Inside a lampshade's linen cover we need a layer that gives it shape and holds up the top ring. There are no struts.

Datum is the centre of the bottom ring. That ring has a centre-line radius of 209.55 mm. The top ring's is 199.76 mm, 239.9 mm higher. Both are 4 mm wire and are glued to this part's inner face. The linen is glued all over its outer face and must look smooth when lit. Binding tape wraps each rim and reaches 3 mm past the ring's centre toward the middle of the shade, so no edge may stand out beyond the wire.

The load is a top ring of 0.12 kg plus the cloth. An 8 W LED bulb stays over 170 mm away. The part should pass light evenly. 20,000 a year.

White PET sheet, 0.4 mm thick, is stiff once rolled and glued to two rings, and it lets light through. With a small LED so far away, heat is no concern. PVC would also serve, but it gives off acid fumes when cut by laser.

The two ring sizes make the wall a slight cone, so the flat blank is curved. It is cut flat, rolled and closed with a glued lap. The lap covers 4°, about 15 mm, and steps inward, so no ridge stands out under the linen. The step leaves a shallow groove, about 5.5 mm wide and 0.4 mm at its deepest, which the linen has to span. The lap does show as a double layer, so both belong at the back of the lamp.

The wall stands 0.05 mm off the bare wires and flexes to make room for their coat and the glue. It runs 1.6 mm past the middle of each ring, less than the wire's 2 mm radius, so its cut edge stays 0.4 mm short of the wire's outermost point. The tape bends round the wire and then once more over the cut edges of liner and linen, which lie outside it. The inner lap stops 3 mm short of each ring's centre, clear of the wire.

The model, in CadQuery:

```python
"""Shade liner. Origin: on the shade's axis, 2.55 mm below the centre of the bottom ring."""

import math
import cadquery as cq

SHADE_D, SHADE_TOP_D, SHADE_H = 425, 405, 245
CLOTH, LINER, WIRE = 0.5, 0.4, 4
WALL_END = 1.6  # liner and cloth run past the middle of each ring
TAPE, TAPE_DOWN = 0.5, 3
LAP_ARC, STEP_ARC = 4, 1.5  # seams of liner and cloth, at the back: degrees of lap and of its step
TAPER = math.atan((SHADE_D - SHADE_TOP_D) / 2 / SHADE_H)
LINER_OUT = WIRE / 2 + 0.05  # from the rings' centres, with glue
CLOTH_OUT = LINER_OUT + LINER
RING_R, RING_Z = SHADE_D / 2 - CLOTH - CLOTH_OUT, LINER_OUT + TAPE
RING_RISE = SHADE_H - 2 * RING_Z
WALL_L = RING_RISE / math.cos(TAPER)


def wall_point(x, y):
    """A point of the shade's section: x out from the bottom ring, y up the wall."""
    return (
        RING_R + x * math.cos(TAPER) - y * math.sin(TAPER),
        RING_Z + x * math.sin(TAPER) + y * math.cos(TAPER),
    )


def wall_section(angle, inside, thickness, short):
    """A layer of the wall that ends `short` of the middle of each ring."""
    outside, top = inside + thickness, WALL_L - short
    corners = [(inside, short), (outside, short), (outside, top), (inside, top)]
    return (
        cq.Workplane("XZ")
        .transformed(rotate=(0, angle, 0))
        .polyline([wall_point(x, y) for x, y in corners])
        .close()
    )


inside = LINER_OUT
thickness = LINER
step = -1

cone = wall_section(0, inside, thickness, -WALL_END).revolve(
    360 - STEP_ARC, (0, 0, 0), (0, 1, 0)
)
lap = wall_section(0, inside + step * thickness, thickness, TAPE_DOWN)
lap_step = cq.Solid.makeLoft(
    [wall_section(-STEP_ARC, inside, thickness, TAPE_DOWN).val(), lap.val()]
)
cone = cone.union(cq.Workplane(obj=lap_step)).union(
    lap.revolve(LAP_ARC, (0, 0, 0), (0, 1, 0))
)

result = cone
```
